We need a support for the satellite aerial of a survey drone. It stands on a flat, upright wall of the body. Take the datum at the wall's foot, on the line of its screw holes: x out from the wall, y sideways, z up.

- Wall: pilot holes for 2.9 mm tapping screws at z = 14 and 42; a 9 mm cable hole at z = 28.
- Aerial: 110 g, flat underside centred at x = 76, y = 45, z = 198. Three M3 threads on a radius of 29, the first toward +x, the others 120 degrees apart. Its lead leaves from the middle and must run hidden into the wall.
- Above z = 70 the body's rim overhangs the wall by up to 29 mm. A landing leg swings past at y below -23.

The aerial contains a compass. A hard landing loads it with 3 g, about 3.2 N. Expect rain and rough handling. 100 a year.

The aerial sits 76 mm out and 45 mm sideways from its screws, and the lead has to follow the same path inside. A hollow, cranked post does both. Printed PA12 makes that shape in one piece without a tool, and doesn't disturb the compass.

The post leaves the wall steeply outward, so that it is past the overhanging rim before it turns up at z = 44. Its section is eight-sided, about 19 × 15 mm just below the flare, with 2.4 mm walls measured level. A 9 mm bore links the wall's cable hole to the hollow.

The foot is 14 mm wide, 45 high and 5 thick, and takes both screws; 6.4 mm clearances through the post let the heads and driver in.

Over the last 28 mm the post flares to 44 mm across, under a 2 mm six-sided flange. The aerial's screw holes lie outside the flare, so they can be reached from below.

Three beads of neutral-cure silicone keep the rain out: one on the flange, between the hollow and the aerial's screws, one behind the foot, round the cable hole, and one over the top of the joint between the post and the tube round the 9 mm bore. The tube ends short of the leaning post there, and leaves a slit up to 1 mm wide. Water that still gets in, or condenses, leaves by a 6 mm drain in the hollow's floor, straight down at x = 27, y = 20. Without the drain it would stand 1.5 mm deep, then run through the cable hole into the body. The floor is 4.7 mm thick there, so at most 6.2 mm of water stands over the drain's mouth. Surface tension can hold about 10 mm in a 3 mm hole, which would stay shut, but only 5 mm in a 6 mm one.

The part in CadQuery (millimetres):

```python
"""Mast. Hollow post for the satellite aerial. The wall's face is at x = 155 and the line of its screws at y = 48; z counts from the wall's foot."""

import cadquery as cq

CLEAR = {2.5: 2.9, 3: 3.4, 4: 4.5}  # clearance holes
PLATE = 1.5
BELLY_Z = 616.5
FLOOR_Z = 688
CHASSIS_H = FLOOR_Z - BELLY_Z - PLATE
CHASSIS_CORNER = 155
MAST_T, MAST_SCREWS_Z, MAST_FOOT_T = 48, (14, 42), 5  # MAST_T: y of the screws' line
MAST_BORE = 9
MAST_DRAIN, MAST_DRAIN_AT = 6, (182, 68)  # in the hollow's floor; surface tension would keep a 3 mm hole shut
MAST_ROWS = [(4, 162, 48, 14, 18), (22, 180, 66, 18, 19), (44, 201, 90, 19, 17), (170, 232, 97, 19, 15), (198, 231, 93, 44, 44)]  # the post's sections: (z, x, y, depth along x, width along y)
GNSS_R = 50
GNSS_SCREW_R = 29


def both_sides(half):
    """An outline that is symmetric about its first axis, from the half above it."""
    return [*half, *((x, -y) for x, y in half[::-1] if y)]


def left_and_right(half):
    """An outline that is symmetric about its second axis, from the right half."""
    return [*half, *((-x, y) for x, y in half[::-1] if x)]


def rod(start, way, d, length):
    return cq.Workplane(obj=cq.Solid.makeCylinder(d / 2, length, start, way))


def block(x, y, z):
    """A box between the given pairs of coordinates."""
    return cq.Workplane(origin=(x[0], y[0], z[0])).box(x[1] - x[0], y[1] - y[0], z[1] - z[0], centered=False)


MAST_HOLE_Z = sum(MAST_SCREWS_Z) / 2


def post(wall):
    sections = []
    for z, r, t, d, w in MAST_ROWS:
        outline = both_sides(left_and_right([(d / 2 - wall, w / 4 - wall / 2), (d / 4 - wall / 2, w / 2 - wall)]))
        sections.append(cq.Wire.makePolygon([cq.Vector(r + x, t + y, z) for x, y in outline], close=True))
    return cq.Workplane(obj=cq.Solid.makeLoft(sections[1:] if wall else sections, True))


top, r, t = MAST_ROWS[-1][:3]
face = CHASSIS_CORNER + MAST_FOOT_T

foot_z = (4, MAST_SCREWS_Z[1] + 7)
foot = (
    cq.Workplane("YZ", origin=(CHASSIS_CORNER, MAST_T, sum(foot_z) / 2))
    .rect(14, foot_z[1] - foot_z[0])
    .extrude(MAST_FOOT_T)
    .edges("|X")
    .fillet(4)
)

head = (
    cq.Workplane("XY", origin=(r, t, top - 2))
    .polygon(6, 2 * (GNSS_R - 14))
    .polarArray(GNSS_SCREW_R, 0, 360, 3)
    .circle(CLEAR[3] / 2)
    .extrude(2)
)

start = cq.Vector(CHASSIS_CORNER - 6, MAST_T - 4, MAST_HOLE_Z)
knee = cq.Vector(*MAST_ROWS[1][1:3], MAST_HOLE_Z - 1)
way = knee - start

screws = [(0, z) for z in MAST_SCREWS_Z]
screw_holes = (
    cq.Workplane("YZ", origin=(CHASSIS_CORNER, MAST_T, 0))
    .pushPoints(screws)
    .circle(CLEAR[3] / 2)
    .extrude(MAST_FOOT_T)
)
head_holes = (
    cq.Workplane("YZ", origin=(face, MAST_T, 0))
    .pushPoints(screws)
    .circle(6.4 / 2)
    .extrude(20)
)

mast = (
    post(0)
    .union(foot)
    .union(head)
    .union(rod(start, way, MAST_BORE + 4, way.Length + 3))
    .cut(post(2.4))
    .cut(rod(start, way, MAST_BORE, way.Length + 4))
    .cut(rod(cq.Vector(*MAST_DRAIN_AT, MAST_ROWS[1][0] + 1), cq.Vector(0, 0, -1), MAST_DRAIN, 10))
    .cut(block((100, CHASSIS_CORNER), (0, 120), (0, CHASSIS_H)))
    .cut(screw_holes)
    .cut(head_holes)
)

result = mast
```
